- Supports one end of a friction clutch's stack in a robot's shoulder, and passes the clamp force to a bearing.
- Datum: the bearing's face, z toward the stack.
- Fixed shaft: 18.96 mm across.
- Bearing's inner ring: stands still, bore 20, face out to 23.8 across. The outer ring and seals beyond it turn.
- Housing floor: turns, at z = 0.5 from 32 mm across outward.
- First friction disc: 35.5 across, at z = 4.0. The clutch plate on it has a bore of 22, so the force bears from 22 to 35.5 mm across.
- Six driving pins move on a ring that starts at 36 across. They reach down to z = 3.
- Clamp force: 3800 N, steady. Greased and closed in.
- 200 needed each year.

This is a plain turned ring in 7075-T6, 4.0 mm thick, whose underside must touch only what stands still.

A foot 23.5 mm across and 1 mm high stays on the inner ring. It holds the rest at least 1 mm off the seals, the outer ring and the turning housing floor. On the ring's flat, from 20.4 to 23.5 mm, the pressure is 3800 / 107 = 36 MPa.

The top reaches 35.5 mm, the full width of the first disc, and passes inside the pins by 0.25 mm. The overhang is 3 mm thick near the foot, where it bends most, and a cone thins it to 2 mm at the rim. The force is centred at 14.4 mm radius, 2.65 mm outside the foot's edge, and the bore is free, so the whole ring dishes. The moment round the ring is 3800 x 2.65 / 2π = 1600 N mm. It gives about 190 MPa at the bore's lower edge, well under the 500 MPa or so at which 7075-T6 yields.

The ring is strong enough, but it is not stiff. Under evenly spread force it would tip by 0.011 rad, and its rim would sink by about 0.065 mm. So the discs press harder near the foot and grip at less than 14.4 mm radius. The clutch must therefore be set by its slip torque, which may take more than 3800 N.

The 19 mm bore slides over the shaft and centres the ring.

The model, in FreeCAD:

```python
"""Backing flange."""

import FreeCAD as App
import Part
from FreeCAD import Vector

BARREL_BEARING = (20, 32, 7)
BARREL_BEARING_Z = -33
CROWN_Z = (-15, -6)
CROWN_BORE = 19
STACK_D = 35.5
CLUTCH_PLATES = 4
PLATE_WAFER_T = 0.91
CLUTCH_PLATE_T = 0.61


def section(*corners):
    """Half the section of a round piece, through (diameter, z); a third number chamfers that corner."""
    points, spots = [], [Vector(c[0] / 2, 0, c[1]) for c in corners]
    for k, corner in enumerate(corners):
        if len(corner) > 2:
            for j in (k - 1, (k + 1) % len(spots)):
                points.append(spots[k] + (spots[j] - spots[k]).normalize() * corner[2])
        else:
            points.append(spots[k])
    return Part.Face(Part.makePolygon(points + points[:1]))


def turn(*corners):
    return section(*corners).revolve(Vector(0, 0, 0), Vector(0, 0, 1), 360)


STACK_Z = CROWN_Z[0] - (CLUTCH_PLATES + 1) * PLATE_WAFER_T - CLUTCH_PLATES * CLUTCH_PLATE_T
BACKING_Z = BARREL_BEARING_Z + BARREL_BEARING[2]


def make_backing_flange():
    end = STACK_Z - BACKING_Z
    return turn((CROWN_BORE, 0, 0.3), (23.5, 0), (23.5, 1), (27, 1), (STACK_D, end - 2), (STACK_D, end), (CROWN_BORE, end, 0.3))


result = make_backing_flange()
Part.show(result)
```
